- Closes the tub of a busbar adapter, backs its contact springs and carries two device rails.
- Datum: x from the feed end, y from the middle, z up from the tub's rim.
- Tub: 200 × 54 mm, walls 2; bosses for 2.9 mm screws at (40, 5.9), (64, −10), (78, 5.9), (161, −5); windows 3.6 wide, z −2.9 to −1.3, at x 8.5, 124.5, 176.7 in both sides.
- Springs, live: 7 mm outside, at (41, −14.5), (101, −3), (161, 8.5); upper ends at z 10; 29 N each.
- Latch: back edge at z −0.2, y 21.75, to be kept down near x 28.
- Rails: straddle the deck at z 12, 54 wide outside, cheeks 3.8; claws reach in to y ±21.4 at z 1.7 to 3.4; side screws at z 7.5, tips 15 from the middle; position set at assembly.
- Three 8.4 mm² leads rise at x 6.5, y −17, −1, 15.
- Plug changes pull 100 N upward, near x 160 and up to 12 mm to either side of the middle.
- V-0; 20,000 yearly.

Three springs push up on this part for its whole life, and a plug change adds 100 N. Four screws share (3 × 29 + 100) / 4 = 47 N each on average, but the one at (161, −5) stands alone under the plugs. The deck prises at it about the rim at y −27, so a pull at y 12 and the spring beside it load it with up to (100 × 39 + 29 × 35.5) / 22 = 224 N. A 9.5 mm screw has 7.5 mm of thread in the tub's boss, and 224 / (π × 2.9 × 7.5) = 3.3 MPa of shear is little for glass-filled polyamide. The snap barbs only locate the deck, since polyamide barbs would creep under a lasting load.

It is injection moulded in PA6-GF30 V0, stiff enough for a 2 mm top with 3.5 mm sides.

- **Spring guides:** tubes 15.5 mm long, with a bore of 7.6 mm at the mouth and 7.3 mm at the top, keep the slender springs upright.
- **Width:** beyond x 33.5 the deck narrows to 46 mm above its flange, which leaves room for the rail cheeks within 54 mm.
- **Groove:** it runs along both sides, 1.8 mm deep, so the rails can slide to where the leads need them.
- **Screw holes:** they repeat every 5 mm. Two are left out beside the first spring, because a screw there would touch live metal. The two holes used at assembly end in blind bosses.
- **Latch keeper:** a rib down to the rim leaves the latch 0.2 mm of play.

The part in CadQuery (millimetres):

```python
"""Deck. Here z starts 49.5 below the tub's rim."""

import cadquery as cq

DRAFT = 0.5
LENGTH, WIDTH, WALL = 200, 54, 2
RIM_Z = 49.5
LEDGE_Z = 51
DECK_Z = 61.5
BAR_PITCH = 60
HOOKS = [(34.5 + BAR_PITCH * i, -14.5 + 11.5 * i) for i in range(3)]  # y of each spring; its x is CONTACT_X further on
HOLE_PITCH = 5
TOOTH_PITCH = 2.5
DECK_HALF, DECK_HOLE_Z, DECK_SNAPS = 23, 57, (8.5, 124.5, 176.7)
CLAW_Y, DECK_SCREWS = 21.4, [(40, 5.9), (64, -10), (78, 5.9), (161, -5)]  # the rails hide the screws
LEAD_HOLES = [(6.5, y) for y in (-17, -1, 15)]
CONTACT_X = 6.5
LATCH_X = 28
LATCH_Y = 21.75
BREAKER_X = 52.5
ARRESTER_X = 159.5
RAIL_HOLES = (-13, -6, 12.5, 20)
RAIL_SCREWS = [(BREAKER_X + RAIL_HOLES[0], 1), (ARRESTER_X + RAIL_HOLES[3], -1)]  # x and side


def block(x0, x1, y0, y1, start, end, taper=DRAFT):
    """A rectangle extruded between two heights; it narrows toward the end."""
    return (
        cq.Workplane("XY", origin=((x0 + x1) / 2, (y0 + y1) / 2, start))
        .rect(abs(x1 - x0), abs(y1 - y0))
        .extrude(end - start, taper=taper)
    )


def discs(points, d, start, end, taper=DRAFT):
    """Discs extruded between two heights; they narrow toward the end."""
    return cq.Workplane("XY", origin=(0, 0, start)).pushPoints(points).circle(d / 2).extrude(end - start, taper=taper)


def deck_room():
    y = WIDTH / 2 - 3.5
    tip = 29 + y * 2.5 / 4  # where the slanted walls would meet
    wide = (
        cq.Workplane("XY", origin=(0, 0, RIM_Z))
        .polyline([(WALL, -y), (29, -y), (tip, 0), (29, y), (WALL, y)])
        .close()
        .extrude(DECK_Z - WALL - RIM_Z, taper=DRAFT)
    )
    return wide.union(block(WALL, LENGTH - WALL, 3.5 - DECK_HALF, DECK_HALF - 3.5, RIM_Z, DECK_Z - WALL))


step = 33.5
holes = [(39.5 + HOLE_PITCH * i, DECK_HOLE_Z) for i in range(32)]

deck = (
    block(0, LENGTH, -WIDTH / 2, WIDTH / 2, RIM_Z, LEDGE_Z, 0)
    .union(block(0, step, -WIDTH / 2, WIDTH / 2, LEDGE_Z, DECK_Z))
    .union(block(0, LENGTH, -DECK_HALF, DECK_HALF, LEDGE_Z, DECK_Z))
)

# a facet on each corner of the step
facet = (
    cq.Workplane(cq.Plane(origin=(step, WIDTH / 2, LEDGE_Z + 1), xDir=(2, -1, 0), normal=(3, 6, 2)))
    .rect(60, 60)
    .extrude(30)
    .intersect(block(step - 9, step + 1, DECK_HALF, WIDTH / 2, LEDGE_Z, DECK_Z, 0))
)
deck = deck.cut(facet).cut(facet.mirror("XZ"))

deck = (
    deck.cut(deck_room())
    .union(discs(DECK_SCREWS, 8.8, DECK_Z - WALL, RIM_Z))  # screws here take the bar springs' thrust
    .cut(discs(DECK_SCREWS, 6.2, DECK_Z, RIM_Z + WALL))
    .cut(discs(DECK_SCREWS, 3.2, RIM_Z, RIM_Z + WALL, 0))
)

for x, s in RAIL_SCREWS:  # blind bosses
    screw = (
        cq.Workplane("XZ", origin=(x, s * DECK_HALF, DECK_HOLE_Z))
        .circle(2.3 / 2)
        .extrude(s * (DECK_HALF - 14.3))
    )
    deck = deck.union(block(x - 3, x + 3, s * 13, s * 20, DECK_Z - WALL, DECK_HOLE_Z - 3)).cut(screw)

# toothed groove for the rails
flank = cq.Workplane("XZ", origin=(0, DECK_HALF, 0))
groove = flank.center((34 + LENGTH) / 2, LEDGE_Z + 1).rect(LENGTH - 34, 2).extrude(DECK_HALF - CLAW_Y + 0.2)
teeth = (
    flank.pushPoints([(36.8 + TOOTH_PITCH * i, LEDGE_Z + 1) for i in range(65)])
    .rect(1.6, 2)
    .extrude(DECK_HALF - CLAW_Y + 0.9)
)
for tool in (groove, teeth):
    deck = deck.cut(tool).cut(tool.mirror("XZ"))

deck = (
    deck.cut(cq.Workplane("XZ", origin=(0, DECK_HALF, 0)).pushPoints(holes).circle(2.3 / 2).extrude(4))
    # none points at the live spring of L1
    .cut(cq.Workplane("XZ", origin=(0, -DECK_HALF, 0)).pushPoints(holes[2:]).circle(2.3 / 2).extrude(-4))
    .cut(discs(LEAD_HOLES, 8, DECK_Z, DECK_Z - WALL, 0))
)

# Spring guides, keeper for the latch, snap tabs
guides = [(x + CONTACT_X, y) for x, y in HOOKS]
x, y = guides[0]
deck = (
    deck.union(discs(guides, 9.8, DECK_Z - WALL, 44))
    .union(block(x - 3, x + 3, y - 5.5, y - 3, DECK_Z - WALL, RIM_Z))
    .cut(discs(guides, 7.6, 44, DECK_Z - WALL))
    .union(block(LATCH_X - 9, LATCH_X + 3, LATCH_Y - 1.2, LATCH_Y + 0.2, DECK_Z - WALL, RIM_Z))
)
for x in DECK_SNAPS:
    snap = (
        cq.Workplane("YZ", origin=(x - 1.5, 0, 0))
        .polyline([(23.6, RIM_Z), (23.7, 46), (24.8, 46), (24.8, 46.7), (25.5, 47.8), (25.5, 48.2), (24.8, 48.2), (24.8, RIM_Z)])
        .close()
        .extrude(3)
    )
    deck = deck.union(snap).union(snap.mirror("XZ"))

result = deck
```
